- Job: keeps rain out of a drone's battery plug, and pushes the battery back against its latch so that it doesn't rattle.
- Socket: a square seat 29 × 29 mm with 4 mm corners, sunk 2.8 mm below the socket's face. All sizes count from its middle.
- Plug: passes through the middle, D-shaped, 20 × 10 mm, with two corners rounded to 6 mm.
- Battery: its flat nose, 30 × 30 mm, comes to rest level with the socket's face.
- The battery is drawn and pushed home by hand after every flight.
- 2,500 a year.

The seal must push back as well as close a gap, and the hand that inserts the battery has to overcome it. Soft foam does this with little force; solid rubber squeezed as far would fight the user.

I cut it from 4 mm sheet on a steel-rule die. The battery's nose presses it down to the 2.8 mm of the seat, a squeeze of 30%, which takes up small errors in the latch and still leaves spring.

The outline fills the 29 mm seat, so the seat's walls keep the foam from creeping sideways. The window follows the plug's D shape with 0.3 mm of play all round: the plug slides through without dragging the foam into the contacts.

The part in CadQuery (millimetres):

```python
"""Plug seal."""

import cadquery as cq

PLUG_W = 20
PLUG_H = 10
PLUG_SEAL = (29, 29, 4)
PLUG_SEAL_T = 4


def plug_section(thickness, play=0):
    """D-shaped, so that it mates one way only."""
    return (
        cq.Workplane("XY")
        .box(PLUG_W + 2 * play, PLUG_H + 2 * play, thickness, centered=(True, True, False))
        .edges("|Z and <Y")
        .fillet(0.6 + play)
        .edges("|Z and >Y")
        .fillet(6 + play)
    )


w, h, r = PLUG_SEAL
thickness = PLUG_SEAL_T

result = (
    cq.Workplane("XY")
    .box(w, h, thickness, centered=(True, True, False))
    .edges("|Z")
    .fillet(r)
    .cut(plug_section(thickness, 0.3))
)
```
